Please design the foot of a hand-cranked table automaton; we need 30 a year. Take the middle of its top face as datum, x lengthways and y across.

Two upright frame plates, each 5 mm thick, stand on the top face, centred at y = ±13.5. Each has two tabs, 30 mm long and 10 mm deep, centred at x = −45 and x = 67. The plates run from x = −69 to x = 102. Four self-adhesive rubber feet, 10 mm across and 3 mm thick, go underneath.

The whole machine should weigh about 580 g, balanced close to y = 0. In normal turning, the handle can pull upward with 1.6 N at y = 62, and the machine must not tip. It is used indoors on a table. Our printer bed is 250 × 210 mm.

The job is to hold two plates upright and keep the machine from tipping. A slab of 210 × 98 × 16 mm carries the plates' full length and puts the feet at y = ±41. Tipping over the feet at y = −41 then takes 5.7 N × 41/103 = 2.3 N at the handle, against 1.6 N.

It is printed in PLA with its underside on the bed and a brim to hold the corners down. The inside is sparse: solid, it would weigh about 399 g.

Four mortises, 30.4 × 5.2 mm, leave 0.2 mm of glue room on each end of a tab and 0.1 mm on each face. They are 10.4 mm deep, so the plates' shoulders rest on the top face before the tabs reach the floor, and 5.6 mm of slab remains below. The feet sit in recesses 10.8 mm across and 2 mm deep, which locate them and leave 1 mm standing out. These recesses are short enough to bridge in printing.

CAD program (CadQuery, mm):

```python
"""Base. The origin is the middle of the underside; the top face, the brief's datum, lies at z = 16."""

import cadquery as cq

GLUE = 0.2  # a glued seat over its pin or tenon
GAP = 0.4  # room under a tab and round a foot
LEAD = 0.4  # lead-in chamfer of bores and pins
BASE_L, BASE_W, BASE_H, BASE_R = 210, 98, 16, 1.5
FOOT_D = 10
FOOT_INSET, FOOT_RECESS = 8, 2
PLATE_T = 5
FRAME_HALF = 16
TAB_L, TAB_H, TAB_X = 30, 10, (-45, 67)
FEET = [(i * (BASE_L / 2 - FOOT_INSET), j * (BASE_W / 2 - FOOT_INSET)) for i in (-1, 1) for j in (-1, 1)]  # as (x, y)

mortise_l, mortise_w = TAB_L + 2 * GLUE, PLATE_T + GLUE
mortise = (
    cq.Workplane("XY", origin=(0, 0, BASE_H - TAB_H - GAP))
    .rect(mortise_l, mortise_w)
    .extrude(TAB_H + GAP)
)
mortise_lead = (
    cq.Workplane("XY", origin=(0, 0, BASE_H - LEAD))
    .rect(mortise_l, mortise_w)
    .workplane(offset=LEAD)
    .rect(mortise_l + 2 * LEAD, mortise_w + 2 * LEAD)
    .loft()
)

foot_r = FOOT_D / 2 + GAP
recess = cq.Workplane("XY").circle(foot_r).extrude(FOOT_RECESS)
recess_lead = cq.Workplane("XY").circle(foot_r + LEAD).extrude(LEAD, taper=45)

part = (
    cq.Workplane("XY")
    .box(BASE_L, BASE_W, BASE_H, centered=(True, True, False))
    .edges("|Z")
    .fillet(BASE_R)
    .faces("|Z")
    .edges()
    .chamfer(LEAD)
)
for x in TAB_X:
    for side in (-1, 1):
        at = (x, side * (FRAME_HALF - PLATE_T / 2), 0)
        part = part.cut(mortise.translate(at)).cut(mortise_lead.translate(at))
for x, y in FEET:
    part = part.cut(recess.translate((x, y, 0))).cut(recess_lead.translate((x, y, 0)))

result = part
```
